When a care bed's side guard is folded, people sit on it, and a support under the frame must take up to 1,350 N from the guard's leg. With the lower outer edge of the 25 mm wide frame rail as datum, the leg is a channel with 3 mm walls that reaches from 4 to 31 mm outward and comes down to 20 mm below the rail; it must not rub on the rail as it arrives. A side panel stands 37 mm outward of the datum. Each bed has four guards, which makes 8,000 supports a year.

A single upright plate, set across the rail, does the whole job: its top edge is welded under the rail and an arm reaches out below the leg. It is laser-cut from 5 mm S355 steel, deburred, and powder-coated with the frame.

The arm ends 33 mm out, so both walls of the leg stand on it and 4 mm stays free to the panel. The seat lies 20.2 mm below the rail, which leaves 0.2 mm of play. At its inner end a small ramp, 3 mm wide and 5 mm high, steers the leg away from the rail.

The bend at the foot of the ramp is the weakest place: square to the slanting lower edge, only 17.5 x 5 mm is left there. With all the load on the outer wall of the leg, 32 mm from the middle of that section, and 843 N of it pulling square to the section, it sees 1,350 x 32 / 255 + 843 / 87.5 = 179 MPa, half the yield strength of S355. The neck under the rail, 25 x 5 mm, sees 1,350 x 42 / 521 + 1,350 / 125 = 120 MPa. The arm tapers outward, where the bending fades.

The model, in OpenSCAD:

```openscad
// Rail rest. About the lower outer edge of a frame rail. A folded side rail stands on it by the leg of its latch, which the ramp keeps off the frame

$fn = 96;

FRAME_TUBE = [25, 50, 2];
PLATE = 5;
THIN_PLATE = 4;
FRAME_Y = 445;
FRAME_Z = 455;
FRAME_UNDER = FRAME_Z - FRAME_TUBE[1] / 2;
WIDTH = 1000;
PANEL_T = 18;
PANEL_Y = WIDTH / 2 - PANEL_T;
RAIL_Z = 522;
LOCK_Z = -100;
LATCH_FOOT = LOCK_Z - 12;
REST_H = 20;
REST_RAMP = [3, 5];
REST_PLAY = 0.2;
FILLET = 1.5;
eps = 0.1;

seat = RAIL_Z + LATCH_FOOT - REST_PLAY - FRAME_UNDER;
inner = -FRAME_TUBE[0];
outer = PANEL_Y - THIN_PLATE - FRAME_Y;
spare = 2 * FILLET; // height above the top edge, trimmed off to keep its corners sharp

outline = [
    [inner, spare],
    [inner, seat],
    [0, seat - REST_H],
    [outer, seat - REST_H / 2],
    [outer, seat],
    [REST_RAMP[0], seat],
    [0, seat + REST_RAMP[1]],
    [0, spare],
];

// Rounds inner and outer corners alike
module rounded(r) {
    offset(r = -r) offset(r = 2 * r) offset(delta = -r) children();
}

module profile() {
    difference() {
        rounded(FILLET) polygon(outline);
        translate([inner - eps, 0]) square([-inner + 2 * eps, spare + eps]);
    }
}

rotate([90, 0, 0])
    linear_extrude(PLATE, center = true)
        profile();
```
